A rubber bearing seal needs a stiff core so that grease pressure can't bulge it or pull it from its groove. Take the shoulder in the outer ring as datum: it is flat from 52 mm diameter outward, and the core lies on it. The seal enters through a 54.8 mm mouth and may be 1.5 mm thick in all from that shoulder. Inside, its lip rubs on a 40.2 mm land and needs at least 1.8 mm of free rubber, measured radially, to bend. The rubber is moulded onto the core and must stay bonded in grease. Pressure reaches about 0.5 bar before the lip vents. Each bearing has two seals, so 40,000 cores are needed a year.

I make the core a plain washer of DC01, pierced and blanked in one stroke, with no bends to hold true. 0.5 bar over the seal's annulus is about 0.05 x 1,090 = 54 N. It acts some 3.5 mm inside the rubber's grip, so it dishes the ring with a moment of 54 x 3.5 / 2π = 30 N·mm.

A sheet of 0.46 mm is too thin for that. It tilts by 12 x 30 / (210,000 x 0.46³ x ln(54/44.5)) = 0.091 rad, which lifts the edge of the hole 0.43 mm, and the stress there is about 200 MPa, while DC01 may yield from 140 MPa. So I make the sheet 0.7 mm: the edge then lifts 0.12 mm, at 85 MPa.

The outside is 54 mm. It passes the 54.8 mm mouth with 0.4 mm all round and rests on a 1 mm wide band of the shoulder, which stops it from moving inward. Its edge also backs the rubber that grips the ring.

The hole is 44.5 mm, which leaves 2.15 mm of rubber between core and land for the lip to bend. At 0.7 mm thick, the core leaves 0.8 mm of the seal's thickness for rubber on its outer face.

Phosphating gives the surface, but doesn't hold the rubber by itself: a coat of bonding agent that suits the rubber and withstands grease goes over it before moulding.

The model, in CadQuery:

```python
"""Seal carrier."""

import cadquery as cq

CARRIER_T, CARRIER_ID, CARRIER_OD = 0.7, 44.5, 54

result = (
    cq.Workplane("XY")
    .circle(CARRIER_OD / 2)
    .circle(CARRIER_ID / 2)
    .extrude(CARRIER_T)
)
```
